- The fixed plate of a spring-applied brake on a motor shaft: a friction disc is pressed against one of its faces.
- Friction disc: 24.6 mm across, bears outside 19 mm. Force 33 N; torque up to 0.29 N m, on both its faces together.
- Hub: toothed, 13 mm across its tips, turns through the middle.
- Support: three spacers, 4 mm across, on a 29.2 mm circle at 120°, each with an M2.5 screw whose head bears on the far face.
- Housing round it: 36 mm bore. Screw heads and plate together have 5 mm along the axis.
- The brake's air gap is only 0.1 to 0.2 mm, so the face must be flat.
- Dry, up to about 70 °C.
- 5,000 a year.

This is a flat ring, so it is punched from DC01 sheet. Punching leaves some bow, and a gap of 0.1 to 0.2 mm won't forgive it, so both faces are ground afterwards.

The outside is 35 mm, which leaves 0.5 mm to the housing and 1.5 mm of metal outside the screw holes. The 14 mm bore clears the turning hub by 0.5 mm all round, and still leaves the whole friction band, from 19 mm out, on solid plate. The three 2.8 mm holes lie outside the disc's rim, so the lining never runs over an edge.

The thickness is 1.4 mm. Between two screws, 25 mm apart, a third of the 33 N bends a section of 10.5 × 1.4 mm: 11 × 25/8 over 3.43 mm³ is 10 MPa. With 2.5 mm high screw heads it takes 3.9 of the 5 mm.

CAD program (CadQuery, mm):

```python
"""Brake plate."""

import cadquery as cq

CLEAR = {2: 2.3, 2.5: 2.8, 3: 3.4, 6: 6.6}
BRAKE_D = 35
BRAKE_CIRCLE_R = 14.6
BRAKE_SCREWS = 3
PLATE_THICK = 1.4
PLATE_BORE = 14


result = (
    cq.Workplane("XY")
    .circle(BRAKE_D / 2)
    .circle(PLATE_BORE / 2)
    .extrude(PLATE_THICK)
    .faces(">Z")
    .workplane(origin=(0, 0, PLATE_THICK))
    .polarArray(BRAKE_CIRCLE_R, 0, 360, BRAKE_SCREWS)
    .hole(CLEAR[2.5])
)
```
